Floor and rear wall of a mains-powered bench pump, under a plastic housing. In mm: x from the centreline, y rearward, z up from the bench.
- Floor underside at z 6, on glued feet; rear face at y 60.
- Housing: room 294.6 wide, up to z 98.3; front wall bowed to radius 1,397, foremost at y −152.9. M3 screws at x ±143, z 25 and 82, scattering 0.5 sideways; M4 at (±76, −139).
- Press-in standoffs, 4.2 holes: (−72 ±54, −48 ±36); (−70 and 106, 12.3 and 47.3); (18, 12.3).
- Power supply, 50 W, M3: (97 ±31, −59 ±37). Its heat must escape.
- C14 inlet, 47.1 × 27.1, at x 105, z 62; press nuts 20 above and below.
- M4 earth studs at x −119, z 45 and x 55, z 62.
- Connectors (x, z): slide switch (−55, 20.6); IEEE 1394 (−38 and −23, 23.6); USB B (−4, 23.1); D-sub 15 (28, 23.9) and 9 (66, 23.9); 3.5 mm jack (92, 20.4).
- 1,500 a year.

Everything here is a flat face with holes, so I make floor and rear wall from one sheet: 1.2 mm stainless 304, laser cut, with a single bend of 1.5 mm inner radius. Bare stainless needs no coating, so the earth studs make contact directly. The press-in standoffs, nuts and studs must be the hardened stainless kind made for such sheet; ordinary ones are too soft to bite into 304 and would work loose.

The sheet is 293 mm wide, 0.8 mm clear of the housing on each side, and its front edge follows the housing's bow. A housing that comes out 0.5 mm narrow on each side has only 293.6 mm of room: 0.4 mm too little for a 294 mm sheet, but this one still has 0.3 mm on each side. The rear screws pass slots 4.2 wide and 3.4 high, so the housing's holes may scatter 0.6 mm sideways. Round 4.5 mm holes in the floor would give the M4 screws only 0.25 mm. Shrinkage that scatters 0.5 mm in 143 scatters 0.7 mm over the 198 mm from the rear wall to these screws, so they could miss by 0.45 mm. These holes are therefore slots 4.6 mm wide and 6 mm long from front to rear. They give the screws 1 mm lengthwise, and 0.3 mm sideways, where the scatter at x ±76 is 0.27 mm. A round 6 mm hole would be wider than the housing's 5 mm threaded inserts, which must bear on the sheet or the screws can draw them out of the plastic. The slots are 0.4 mm narrower than the inserts, so each insert always bears on at least one long edge.

All cut-outs stay at least 7 mm from the bend, where they would otherwise distort. The supply loses some 7 W at full load, and most of that leaves through the walls: sheet and housing have about 0.15 m² in the open, which at 4 W/m²K shed 6.6 W when the inside is 11 °C warmer than the room. The 44 holes of 3.2 mm in the rear wall, 354 mm² in all, add only about 0.5 W at a draught of 0.1 m/s; small holes keep fingers out. That is the supply's own heat alone. The motor and boards sit under the same housing, and every 10 W that they turn into heat warms the inside by about another 16 °C. So the air round the supply must be measured in a long run at full thrust; if it is hotter than the supply's maker allows, a 50 mm fan must go on the four holes that are 40 mm apart. A blank for a spare port hangs on two 1.2 mm bridges.

The model, in CadQuery:

```python
"""Chassis."""

from math import sqrt
import cadquery as cq

REAR = 60
FRONT = -156
WALL = 3.5
BOW_R = 1400
REAR_SCREWS = [(x, z) for x in (-143, 143) for z in (25, 82)]
REAR_SLOT = (4.2, 3.4)  # under their heads, for the scatter of the moulding's width
FLOOR_SCREWS = [(x, -139) for x in (-76, 76)]
FLOOR_SLOT = (6, 4.6)  # from front to rear, for the scatter of the moulding's length; narrower than its inserts
FOOT_H, SHEET, BEND_R, CHASSIS_W, CHASSIS_TOP = 6, 1.2, 1.5, 293, 98  # the width suits a narrow moulding
FLOOR = FOOT_H + SHEET
VENT_AT, VENT_D, VENT_PITCH, VENT_ROWS, FAN_PITCH = (-70, 62), 3.2, 6.8, (4, 6, 7, 6, 7, 6, 4), 40
KNOCKOUT, KNOCKOUT_AT, BRIDGE = (11.5, 24), (-120, 68), 1.2
STUDS = [(-119, 45), (55, 62)]  # mechanism's bond, protective earth
INLET_AT, INLET_CUT, INLET_LUGS = (105, 62), (47.5, 27.5), 20  # IEC 60320 C14
SUPPLY_AT, SUPPLY_HOLES = (97, -59), [(x, y) for x in (-31, 31) for y in (-37, 37)]  # its screws may enter 2 at most
STANDOFF, BOARD_T = 10, 1.6
BOARD_Z = FOOT_H + STANDOFF
CONTROL_AT = (-72, -48)
CONTROL_HOLES = [(x, y) for x in (-54, 54) for y in (-36, 36)]
PORTS_AT = (18, 33.3)
PORTS_HOLES = [(-88, -21), (-88, 14), (0, -21), (88, -21), (88, 14)]
PORT_X = {"source": -55, "link in": -38, "link out": -23, "usb": -4, "io": 28, "serial": 66, "foot": 92}
DSUBS, DSUB_Z = [("io", 27.5, 33.3), ("serial", 19.2, 25)], BOARD_Z + BOARD_T + 6.3  # D-sub 15 and 9: port, cut-out, posts


def chassis_floor():
    r, y = BOW_R - WALL - 0.8, REAR - SHEET - BEND_R
    corner = FRONT + BOW_R - sqrt(r ** 2 - (CHASSIS_W / 2) ** 2)
    floor = (
        cq.Workplane("XY", origin=(0, 0, FOOT_H))
        .moveTo(-CHASSIS_W / 2, corner)
        .lineTo(-CHASSIS_W / 2, y)
        .lineTo(CHASSIS_W / 2, y)
        .lineTo(CHASSIS_W / 2, corner)
        .threePointArc((0, FRONT + BOW_R - r), (-CHASSIS_W / 2, corner))
        .close()
        .extrude(SHEET)
        .edges("|Z").edges("<Y").fillet(3)
    )
    for at, holes, d in ((CONTROL_AT, CONTROL_HOLES, 4.2), (PORTS_AT, PORTS_HOLES, 4.2), (SUPPLY_AT, SUPPLY_HOLES, 3.4)):
        floor = floor.cut(cq.Workplane("XY", origin=(*at, FOOT_H)).pushPoints(holes).circle(d / 2).extrude(SHEET))
    return floor.cut(cq.Workplane("XY", origin=(0, 0, FOOT_H)).pushPoints(FLOOR_SCREWS).slot2D(*FLOOR_SLOT, 90).extrude(SHEET))


def chassis_bend():
    """The quarter round between the floor and the rear panel."""
    outer, s = BEND_R + SHEET, sqrt(0.5)
    return (
        cq.Workplane("YZ", origin=(0, REAR - SHEET - BEND_R, FLOOR + BEND_R))
        .moveTo(0, -BEND_R)
        .threePointArc((BEND_R * s, -BEND_R * s), (BEND_R, 0))
        .lineTo(outer, 0)
        .threePointArc((outer * s, -outer * s), (0, -outer))
        .close()
        .extrude(CHASSIS_W / 2, both=True)
    )


def rear(x=0, z=0):
    """A workplane on the outside of the rear panel, facing inwards."""
    return cq.Workplane("XZ", origin=(x, REAR, z))


def window(at, size, r):
    return rear(*at).rect(*size).extrude(SHEET).edges("|Y").fillet(r)


def dee(at, w):
    half = [(w / 2 - 1.5, -5.5), (w / 2 + 0.4, 5.5)]
    corners = half + [(-x, z) for x, z in half[::-1]]
    return rear(*at).polyline(corners).close().extrude(SHEET).edges("|Y").fillet(2)


def chassis_panel():
    """The rear panel in x and z, with its vents, knock-out and ports."""
    top = BOARD_Z + BOARD_T
    panel = (
        rear(-CHASSIS_W / 2, FLOOR + BEND_R)
        .rect(CHASSIS_W, CHASSIS_TOP - FLOOR - BEND_R, centered=False)
        .extrude(SHEET)
        .edges("|Y").edges(">Z").fillet(1)
    )

    vents = [((k - (n - 1) / 2) * VENT_PITCH, (row - 3) * VENT_PITCH) for row, n in enumerate(VENT_ROWS) for k in range(n)]
    panel = panel.cut(rear(*VENT_AT).pushPoints(vents).circle(VENT_D / 2).extrude(SHEET))
    panel = panel.cut(rear(*VENT_AT).rarray(FAN_PITCH, FAN_PITCH, 2, 2).circle(VENT_D / 2).extrude(SHEET))

    # a spare port's blank hangs on two bridges
    panel = (
        panel
        .cut(rear(*KNOCKOUT_AT).slot2D(KNOCKOUT[1] + 1, KNOCKOUT[0] + 1, 90).extrude(SHEET))
        .union(rear(*KNOCKOUT_AT).slot2D(KNOCKOUT[1] - 1, KNOCKOUT[0] - 1, 90).extrude(SHEET))
        .union(rear(*KNOCKOUT_AT).rect(BRIDGE, KNOCKOUT[1] + 2).extrude(SHEET))
    )

    panel = panel.cut(rear().pushPoints(REAR_SCREWS).slot2D(*REAR_SLOT).extrude(SHEET))
    panel = panel.cut(rear().pushPoints(STUDS).circle(2).extrude(SHEET))

    panel = panel.cut(window(INLET_AT, INLET_CUT, 1.5))
    panel = panel.cut(rear(*INLET_AT).pushPoints([(0, INLET_LUGS), (0, -INLET_LUGS)]).circle(2.1).extrude(SHEET))

    for port, size, rise in (("source", (9, 6), 3), ("link in", (8, 13), 6), ("link out", (8, 13), 6), ("usb", (13.5, 12.5), 5.5)):
        panel = panel.cut(window((PORT_X[port], top + rise), size, 0.8))
    for port, w, posts in DSUBS:
        at = (PORT_X[port], DSUB_Z)
        panel = panel.cut(dee(at, w))
        panel = panel.cut(rear(*at).pushPoints([(-posts / 2, 0), (posts / 2, 0)]).circle(1.6).extrude(SHEET))
    return panel.cut(rear(PORT_X["foot"], top + 2.8).circle(4.5).extrude(SHEET))  # 3.5 mm jack


result = chassis_floor().union(chassis_bend()).union(chassis_panel())
```
